A hand-worked air pump sits on top of the robot's equipment box, held by two supports. I need the support.

It stands on a flat brass rail 2 mm thick, whose top is the datum. The pump is a brass tube, 28 mm outside, with its axis level and 53 mm above the rail. The rail reaches 20 mm to one side of that axis and 33 mm to the other. Along the pump, the edge of a screwed end cap lies 15 mm from the support's middle.

The user may shove the handle with 100 N, shared by both supports, and the tube must not slip or turn. It has to come out for new seals without taking the supports off the rail. It's in plain view and gets wiped with disinfectant. We need 120 a year.

Holding a plain tube firmly and letting it go again calls for a clamp. One strip can be both clamp and post: it goes round the tube for 316°, comes down as two legs 3 mm apart, and ends in two feet turned outward. It is laser cut from 1.5 mm brass C260, formed at feet and knees, and rolled in the middle. Brass matches the pump and lets the feet be soft soldered to the rail.

An M6 screw through 6.6 mm holes, 27 mm above the rail, draws the legs together and tightens the band. Loosened, it lets the tube slide out once an end cap is off.

The strip is 28 mm wide, which leaves 1 mm to the end cap. A shove of 50 N at 53 mm gives 2.7 N m, which the legs take edgewise: 2 × 1.5 × 28²/6 = 392 mm³, or 7 MPa. The feet span 28 mm and stay on the rail.

The part in OpenSCAD (millimetres):

```openscad
// Pump post.

$fn = 96;

HULL_TOP = 367;
DECK_T = 3;
RIVET_NUT_HEAD = [13, 2];
DECK_Z = HULL_TOP + RIVET_NUT_HEAD[1] + DECK_T;
RAIL = 20;
BASE_T = 2;
BASE_Z = DECK_Z + RAIL + BASE_T;
BOX = [228, 61.5, 194.5];
LID_T = 1.5;
PUMP_Z = 645;
PUMP_D = 28;
POST_W = 28;
POST_T = 1.5;
POST_GAP = 3;
POST_WRAP = 316;
POST_FOOT = 14;
POST_SCREW_Z = 619;
PUMP_RAIL_T = 2;
CLEARANCE = 6.6;  // M6

PUMP_RAIL_Z = BASE_Z + BOX[2] + LID_T;
high = PUMP_Z - PUMP_RAIL_Z - PUMP_RAIL_T;
short = 180 - POST_WRAP / 2;

// The inner face of one side: the knee, and where it meets the barrel.
cheek = [PUMP_D / 2 * sin(short), high - PUMP_D / 2 * cos(short)];
knee = [POST_GAP / 2, cheek.y - (cheek.x - POST_GAP / 2) * tan(short)];

bend = 2 * POST_T;  // radius of the bends on the inner face
bend_y = POST_GAP / 2 + bend;
knee_z = knee.y - bend * tan((90 - short) / 2);

function arc(centre, r, from, to) =
    let (n = ceil($fn * abs(to - from) / 360))
    [for (i = [0:n]) let (a = from + (to - from) * i / n) centre + r * [cos(a), sin(a)]];

function reversed(points) = [for (i = [len(points) - 1:-1:0]) points[i]];

// One face of the bent sheet, from foot to foot, at a depth into the metal.
function face(depth) =
    let (side = concat(
        [[POST_FOOT, depth]],
        arc([bend_y, bend], bend - depth, 270, 180),
        arc([bend_y, knee_z], bend - depth, 180, 90 + short)
    ))
    concat(
        side,
        arc([0, high], PUMP_D / 2 + depth, short - 90, 270 - short),
        [for (p = reversed(side)) [-p.x, p.y]]
    );

module post() {
    difference() {
        rotate([90, 0, 90])
            linear_extrude(POST_W, center = true)
                polygon(concat(face(0), reversed(face(POST_T))));
        translate([0, 0, high + POST_SCREW_Z - PUMP_Z])
            rotate([90, 0, 0])
                cylinder(d = CLEARANCE, h = PUMP_D, center = true);
    }
}

post();
```
